- Closes a drone battery of about 15 kg, lifted by a bow handle. 200 a year; rain.
- Datum: centre of the lid's seat, z up.
- Case: 102 × 284, and 108 wide over its ribs, which are 8 wide and 24 apart from y 0; with a rubber gasket; M4 threads at x ±36, y ±136.5 and M3 at x ±51, y ±48. Cells end 5.8 below the seat.
- Handle: M6 feet at x 0, y ±65, 67 high. A hand must fit under it.
- Plug: 28 × 64 and 17 high, centred at x -132, underside at z 38, pins 20 long. It must meet its socket, whose top is at z 36, as the battery is lowered.
- Cradle mouth: 114 × 290 inside, below a funnel that ends at z -5. The battery must be centred before the plug's pins enter.
- Switch module: 76 × 42 over its heat sink's flange, 49 high from the flange's outer face to its screw heads, centred at y -105.5; the sink, 66 × 32, needs outside air.
- A 12 mm button and a 16 mm vent must be reachable from above.

The lid has to be a cover, a plug carrier and a guide at once, which suits a moulding in flame-retardant PC-ABS. Walls are 3 mm with 1.2° of draft; the ends and the outboard side are 4 to 5 mm thick up to 27 mm above the seat.

The handle stands in a well whose floor lies at the level of the seat, so its screws sit close above the cells. On both sides of it a horn rises to 58 mm. One has a window for the heat sink and room for the module beneath; the other carries button and vent. Together they guard the handle's feet.

A hollow nose reaches out to x -146 and holds the plug over its socket. One slide in the mould forms its passage and its underside.

Eight tongues hang down 40 mm beside the case. They measure 113.2 × 289.2 over their outsides at the seat and taper downward, so they centre the battery within 0.7 mm a side as the pins enter, and within 0.4 mm when it is down. Their wedge-shaped ends find the mouth first. Eight screws, M4 at the ends and M3 along the sides, squeeze the gasket; notches in the well's outboard side let rain run out.

The two 6.6 mm holes for the handle's screws lead from the well's floor, where rain gathers, to the cells, and a foot screwed down dry would let it through. So each foot is bedded in a 2 mm bead of neutral, alkoxy-cure silicone round its hole before its screw is tightened; the oxime-cure kind can crack PC-ABS under load. A handle that has been taken off needs fresh beads.

CAD program (CadQuery, mm):

```python
"""Pack lid. Two horns guard the handle in its well: one holds the heat sink, the ribbed one the wake button and the vent. A nose holds the plug over its socket.

Eight tongues centre the pack in the cradle's mouth before the pins meet the socket. The origin lies 9 below the centre of the lid's seat."""

import math
import cadquery as cq

CLEAR = {3: 3.4, 4: 4.5, 5: 5.5, 6: 6.6, 8: 9.0}  # ISO 273 medium
DRAFT = 0.55  # of the slide
CRADLE_X = 272
CRADLE_TOP = 8
PACK_W = 108
PACK_L = 284
PACK_CORNER = 12
PACK_RIB = 3
PACK_SCREW_X = 36
PACK_SCREW_Y = 136.5
SIDE_SCREW_X = 51
SIDE_SCREW_Y = 48
LID_EAR_W = 10
LID_NOTCH_W = 7.6
TONGUE_W, TONGUE_FULL, TONGUE_L, TONGUE_OUT, TONGUE_X, TONGUE_Y = 8, 22, 40, 2.6, 22, 96
LID_TOP, LID_CREST, LID_WALL, LID_DRAFT, LID_HORN_Y, LID_NOSE_W, LID_SKIRT_Z, LID_SKIRT_T = 50, 67, 3, 1.2, 78, 71, 36, 1
FINS = 5
FIN_PITCH = 7.5
FIN_T = 2
SINK_L = 66
HORN_RIB_X = (16, 42)
HORN_RIB_H = 4
WAKE_X, WAKE_D, VENT_X, VENT_D = -27, 12, -1, 16
WELL_X = (-36, 47)
WELL_L = 158
HANDLE_SPAN = 130
PLUG_X = 140
PLUG_W = 28
PLUG_L = 64
PLUG_Z = 47
BMS_Y = -105.5
BOTH = (1, -1)


def bore(places, z, d, depth):
    return cq.Workplane(origin=(0, 0, z)).pushPoints(places).circle(d / 2).extrude(-depth)


def centred(size, at=0):
    return at - size / 2, at + size / 2


PACK_SCREWS = [(a * PACK_SCREW_X, b * PACK_SCREW_Y) for a in BOTH for b in BOTH]
SIDE_SCREWS = [(a * SIDE_SCREW_X, b * SIDE_SCREW_Y) for a in BOTH for b in BOTH]
LID_Z = CRADLE_TOP + 1
CASE_W = PACK_W - 2 * PACK_RIB
PLUG_LOCAL = PLUG_X - CRADLE_X
HANDLE_FEET = [(0, s * HANDLE_SPAN / 2) for s in BOTH]  # bedded in alkoxy-cure silicone, which keeps rain off the cells
WELL_Z = LID_Z + LID_WALL
LID_NOSE_END = PLUG_LOCAL - PLUG_W / 2
NOTCH_X, SINK_W = SIDE_SCREW_X - LID_NOTCH_W / 2, (FINS - 1) * FIN_PITCH + FIN_T
WAKE_SEAT, VENT_SEAT = ((x, -BMS_Y) for x in (WAKE_X, VENT_X))


def drafted(x, y, z, corner, draft=LID_DRAFT):
    """A block of the lid that narrows upward from its plan, or with a negative draft a pocket that widens."""
    plan = cq.Sketch().rect(abs(x[1] - x[0]), abs(y[1] - y[0])).vertices().fillet(corner)
    return (
        cq.Workplane(origin=(sum(x) / 2, sum(y) / 2, z[0]))
        .placeSketch(plan)
        .extrude(z[1] - z[0], taper=draft)
    )


def lid_body(inset):
    body = drafted(centred(CASE_W - 2 * inset), centred(PACK_L - 2 * inset), (LID_Z, LID_TOP - inset), PACK_CORNER - inset)
    if not inset:
        body = body.union(drafted((-CASE_W / 2 + 2 * LID_SKIRT_T, CASE_W / 2 + LID_SKIRT_T), centred(PACK_L + 2 * LID_SKIRT_T), (LID_Z, LID_SKIRT_Z), PACK_CORNER + LID_SKIRT_T))
    for s in BOTH:
        body = body.union(drafted(centred(CASE_W - 8 - 2 * inset), (s * (LID_HORN_Y + inset), s * (PACK_L / 2 - 5 - inset)), (LID_TOP - 2 * LID_WALL, LID_CREST - inset), 8 - inset))
    body = body.union(drafted((-CASE_W / 2 + LID_WALL + 1.5 if inset else LID_NOSE_END - 5, 0), centred(LID_NOSE_W - 2 * inset), (PLUG_Z - 2 - inset / 2, LID_CREST - inset), 4.5 - inset))

    pocket_z = (WELL_Z - inset, LID_CREST + 1)
    body = body.cut(drafted((WELL_X[0] - inset, WELL_X[1] + inset), centred(WELL_L + 2 * inset), pocket_z, 6 + inset, -LID_DRAFT))
    for x, y in PACK_SCREWS:
        a, b = math.copysign(1, x), math.copysign(1, y)
        body = body.cut(drafted((x - a * (5 + inset), 2 * x), (y - b * (5 + inset), 2 * y), pocket_z, 4 + inset, -LID_DRAFT))
    for x, y in SIDE_SCREWS:  # the outboard notches open into the well, and drain it
        body = body.cut(drafted((WELL_X[1] - 2 * LID_WALL if x > 0 else inset - NOTCH_X, 2 * x), centred(LID_NOTCH_W + 2 * inset, y), pocket_z, 2 + inset, -LID_DRAFT))
    return body


def lid_slide():
    """The passage through the lid's nose, the notch for the plug, and the room under the nose."""
    length, rise = -LID_NOSE_END - CASE_W / 2 + 5, math.tan(math.radians(DRAFT))
    wall = -CASE_W / 2 + (PLUG_Z - LID_Z) * math.tan(math.radians(LID_DRAFT))
    room = (
        cq.Workplane("XZ")
        .polyline([(LID_NOSE_END, PLUG_Z), (wall, PLUG_Z - (wall - LID_NOSE_END) * rise), (-CASE_W / 2 - 0.01, LID_Z), (LID_NOSE_END, LID_Z)])
        .close()
        .extrude(LID_NOSE_W / 2 + 0.01, both=True)
    )
    for high, z, reach in ((15.2, LID_CREST - LID_WALL - 7.35, length), (15, PLUG_Z + 2, PLUG_W + 0.2)):
        room = room.union(cq.Workplane("YZ", origin=(LID_NOSE_END, 0, z)).rect(PLUG_L + 0.8, high).extrude(reach, taper=DRAFT))
    return room


TONGUES = [
    cq.Location((0, 0, 0), (0, 0, 1), a + turn) * cq.Location((out, s * along, LID_Z))
    for a in (0, 180)
    for s in BOTH
    for turn, out, along in ((0, PACK_W / 2, TONGUE_Y), (90, PACK_L / 2, TONGUE_X))
]


def lid_tongue():
    """Hangs from the lid beside the case, and ends in a wedge; x points outward."""
    root = ((0, -4.5, TONGUE_OUT, 0), (LID_WALL, -4.5, TONGUE_OUT - 0.05, 0.2))
    blade = ((0, 0.1, TONGUE_OUT, 0), (-TONGUE_FULL, 0.35, TONGUE_OUT - 0.25, 0.5), (-TONGUE_L, 0.55, TONGUE_OUT / 2 + 0.1, 1))
    tongue = cq.Workplane()
    for rows in (root, blade):
        sections = [
            cq.Workplane(origin=((inner + outer) / 2, 0, z)).rect(outer - inner, TONGUE_W - less).val()
            for z, inner, outer, less in rows
        ]
        loft = cq.Workplane(obj=cq.Solid.makeLoft(sections, True))
        tongue = loft if rows is root else tongue.union(loft)
    return tongue


piece = lid_body(0)
tongue = lid_tongue().val()
for place in TONGUES:
    piece = piece.union(cq.Workplane(obj=tongue.moved(place)))
for x, y in SIDE_SCREWS:
    piece = piece.union(drafted(centred(LID_NOTCH_W, x), centred(LID_EAR_W, y), (LID_Z, WELL_Z), 1.5))
for k in range(FINS):
    piece = piece.union(drafted(HORN_RIB_X, centred(FIN_T, (k - (FINS - 1) / 2) * FIN_PITCH - BMS_Y), (LID_CREST, LID_CREST + HORN_RIB_H), 0.6))

# the nose ends in a plane
piece = piece.cut(cq.Workplane("YZ", origin=(LID_NOSE_END, 0, 0)).rect(2 * PACK_L, 2 * PACK_L).extrude(-20))
piece = piece.cut(lid_body(LID_WALL)).cut(lid_slide())

for points, d in ((PACK_SCREWS, CLEAR[4]), (SIDE_SCREWS, CLEAR[3]), (HANDLE_FEET, CLEAR[6])):
    piece = piece.cut(bore(points, WELL_Z, d, LID_WALL))
piece = piece.cut(drafted(centred(SINK_L + 0.4), centred(SINK_W + 0.4, BMS_Y), (LID_CREST - LID_WALL, LID_CREST), 0.2, -LID_DRAFT))
for place, d in ((WAKE_SEAT, WAKE_D), (VENT_SEAT, VENT_D)):
    piece = piece.cut(bore([place], LID_CREST, d + 0.2, LID_WALL))

result = piece
```
